This is the fixed member of a bicycle front derailleur. It carries two swinging links and bolts to a frame tab.

Datum: the lower pivot's axis, at the plane where the links' ends run.

- Lower and upper pivot pins: parallel, pointing rearward, with knurled ends 5.1 mm across and 8 mm long. The upper one is 13.9 mm outboard and 19 mm up.
- Frame tab: radius 5 mm about an upright axis. It touches 16.2 mm forward; its M5 bolt is 12.8 mm up and clamps with 5 kN.
- Two upright M3 stop screws, 2.7 mm rearward, 5.5 mm inboard and 6 mm outboard. Their springs, 4.6 mm across, stand 15.8 mm up. Push on a screw: 261 N upward.
- From 1 mm forward of the datum plane, the frame leaves 5 mm inboard.
- Bending at each pin: up to 3.7 N·m.
- Road salt; low mass; 50,000 a year.

The part ties five axes together and must be light, so I forge it in 6061, age it to T6 and machine only the working faces. At 50,000 a year the dies pay.

The parting runs across the slanted web between the two pivots, with 3° of draft. The pivot faces and the tab seat carry 1 mm of stock. Both pin holes are 5 mm across and 8 mm deep with a floor, so the pins bottom at a known depth. They are reamed in one set-up, which keeps the links parallel.

The front is milled to a 5 mm radius to nest in the tab. The M5 thread is 13 mm deep, because aluminium needs a long engagement at 5 kN.

A lug nearly 18 mm wide carries both M3 threads, each about 5.5 mm long, under shallow 5 mm spring seats. The inboard flank is milled to 4.7 mm from the bolt's axis, inside the 5 mm allowed. Anodising protects it from salt.

CAD program (CadQuery, mm):

```python
"""Body. +x is forward, +y inboard, z up; the brief's datum lies at (6, 22.5, 8.5).

The outer stud is the upper pivot pin, the inner stud the lower one.
"""

import cadquery as cq

CAGE_W = 15.5  # width of the chain cage that hangs on the links; y starts at its outboard face
LINK = 22  # both links, centre to centre
PIVOT = 5
INNER_REACH = 7  # from the cage's inboard face to the lower link's far pivot
RIVET_AT = (8.6, 5.5)  # (y, z) of the upper link's far pivot, on the cage
BOLT_AT = (CAGE_W + INNER_REACH, -13.5)  # (y, z) of the lower link's far pivot, on the cage
OUTER_STUD_AT = (RIVET_AT[0], RIVET_AT[1] + LINK)
INNER_STUD_AT = (BOLT_AT[0], BOLT_AT[1] + LINK)
DRAFT = 3
STOCK = 1
SPOT_D = 12.5
FACE_X = 6  # the body's pivot faces
WEB_X, WEB_T, WEB_R = 9.7, 5.4, 4.2
BOSS_R, BOSS_END = 5.5, 15.8
BLOCK_R, BLOCK_TOP, BLOCK_BACK = 5.3, 34.5, 6.4
SEAT_R, SEAT_X, MOUNT_Z = 5, 22.2, 21.3  # the seat fits a frame's standard braze-on tab, R5
FLANK, FLANK_BACK = 4.7, 6.5  # the inboard flank is milled to clear the tab's foot and a 34.9 mm seat tube
MOUNT_THREAD = 13
STUD_DEPTH = 8
LUG_W, LUG_Z, LUG_END, SPRING_SEAT = 18, (18.5, 25), 0, (5, 24.3)  # seat: diameter and z
LIMIT_X, LIMIT_SPREAD = 3.3, (5.5, -6)  # y from the inner stud to the low and the high screw
BLEND = 1
INNER_R = 4.5
LIMIT_YS = [INNER_STUD_AT[0] + y for y in LIMIT_SPREAD]


def disc(at, r):
    return cq.Sketch().push([at]).circle(r)


def forged(outline, parting, back, front, draft=DRAFT):
    """An outline (y, z) on the parting, drafted both ways; back and front are (x, edge radius)."""
    sketch = cq.Workplane("YZ", origin=(parting, 0, 0)).placeSketch(outline)
    lump = sketch.extrude(back[0] - parting, taper=draft).union(
        sketch.extrude(front[0] - parting, taper=draft)
    )
    return lump.faces("<X").edges().fillet(back[1]).faces(">X").edges().fillet(front[1])


def blended(body, lump, radius):
    """Join a lump to the body and fillet the seam, the edges that lie on both."""

    def on_seam(edge):
        middle = cq.Vertex.makeVertex(*edge.positionAt(0.5).toTuple())
        return all(middle.distance(part.val()) < 1e-3 for part in (body, lump))

    return body.union(lump).edges().filter(on_seam).fillet(radius)


y, z = INNER_STUD_AT

web = cq.Sketch().face(
    cq.Wire.makePolygon(
        [cq.Vector(*OUTER_STUD_AT), cq.Vector(y, z + BLEND), cq.Vector(y, OUTER_STUD_AT[1])],
        close=True,
    ).offset2D(WEB_R)[0]
)
block = (
    cq.Sketch()
    .push([(y, (z + BLOCK_TOP - BLOCK_R) / 2)])
    .slot(BLOCK_TOP - BLOCK_R - z, 2 * BLOCK_R, 90)
)
lug = (
    cq.Sketch()
    .push([(sum(LIMIT_YS) / 2, sum(LUG_Z) / 2)])
    .rect(LUG_W, LUG_Z[1] - LUG_Z[0])
    .reset()
    .vertices()
    .fillet(2)
    .reset()
)

body = forged(web, WEB_X, (WEB_X - WEB_T / 2, 2.2), (WEB_X + WEB_T / 2, 2.5))
body = blended(
    body,
    forged(disc(OUTER_STUD_AT, BOSS_R), WEB_X, (FACE_X - STOCK, 0.8), (BOSS_END, 2.4)),
    BLEND,
)
body = blended(body, forged(block, WEB_X, (BLOCK_BACK, 1.2), (SEAT_X + STOCK, 4)), BLEND)
body = blended(body, forged(lug, WEB_X, (LUG_END, 1.2), (WEB_X + 2, 1.5)), 0.7)
body = body.union(forged(disc(INNER_STUD_AT, INNER_R), WEB_X, (FACE_X - STOCK, 1), (WEB_X + 2, 1)))

# pivot faces and studs
studs = cq.Workplane("YZ", origin=(FACE_X, 0, 0)).pushPoints([OUTER_STUD_AT, INNER_STUD_AT])
body = body.cut(studs.circle(SPOT_D / 2).extrude(-2 * FACE_X))
studs = cq.Workplane("YZ", origin=(FACE_X, 0, 0)).pushPoints([OUTER_STUD_AT, INNER_STUD_AT])
body = body.cut(studs.circle(PIVOT / 2).extrude(STUD_DEPTH))

# seat and inboard flank
milled = (
    cq.Sketch()
    .push([(SEAT_X, y)])
    .rect(2 * SEAT_R, 3 * SEAT_R)
    .reset()
    .push([(SEAT_X - SEAT_R, y)])
    .circle(SEAT_R, mode="s")
    .reset()
    .push([(FLANK_BACK + SEAT_X / 2, y + FLANK + LUG_W / 2)])
    .rect(SEAT_X, LUG_W)
    .reset()
)
body = body.cut(cq.Workplane("XY").placeSketch(milled).extrude(BLOCK_TOP))

body = body.copyWorkplane(cq.Workplane("YZ", origin=(SEAT_X, y, MOUNT_Z))).cboreHole(
    4.2, 5, MOUNT_THREAD, MOUNT_THREAD + 2.5
)  # M5

# limit screws and their spring seats
limits = [(LIMIT_X, limit_y) for limit_y in LIMIT_YS]
body = body.cut(
    cq.Workplane("XY", origin=(0, 0, LUG_Z[0]))
    .pushPoints(limits)
    .circle(3 / 2)
    .extrude(LUG_Z[1] - LUG_Z[0])
)  # M3
body = body.cut(
    cq.Workplane("XY", origin=(0, 0, SPRING_SEAT[1]))
    .pushPoints(limits)
    .circle(SPRING_SEAT[0] / 2)
    .extrude(LUG_Z[1] - LUG_Z[0])
)

result = body
```
